- Keeps a 20 mm steel deck cover from sagging under a casting's foot of 10 kN.
- The cover spans 520 mm between two ledges. Four of these parts lie across its underside, 240 mm apart.
- They must drop in between the ledges with the cover, so none may touch them.
- Below one cover lies a battery: its lid is 44 mm under the cover's underside. Screw heads stand 6 mm up from the lid, at 0 and ±390 mm along the cover; the parts sit at ±120 and ±360.
- 360 a year.

Strength is not the problem: a 240 mm strip of the bare cover would carry 10 kN at about 80 MPa. It would sag by nearly 1 mm, though. A rib 40 deep and 20 thick, welded on, makes that strip about five times as stiff, and the sag falls below 0.2 mm.

Forty millimetres is also about all there is, since the battery's lid leaves 44. The screw heads reach higher than the rib's lower edge but lie to one side of it.

The rib is 500 long, which leaves 10 mm to each ledge. Its ends slope from full depth to 10 mm over the last 40 mm, where the bending is small. The slope also guides the cover past the ledges as it comes down. It is laser cut from S235 plate.

CAD program (OpenSCAD, mm):

```openscad
// Hatch rib.

$fn = 96;

PLATE = 20;
HATCH_RIB_L = 500;
HATCH_RIB_H = 40;

// Corners of an outline that is symmetric about x = 0, from those of its +x half.
function mirrored(half) =
    concat(half, [for (i = [len(half) - 1 : -1 : 0]) [-half[i][0], half[i][1]]]);

linear_extrude(height = PLATE)
    polygon(mirrored([
        [HATCH_RIB_L / 2 - HATCH_RIB_H, -HATCH_RIB_H],
        [HATCH_RIB_L / 2, -10],
        [HATCH_RIB_L / 2, 0]
    ]));
```
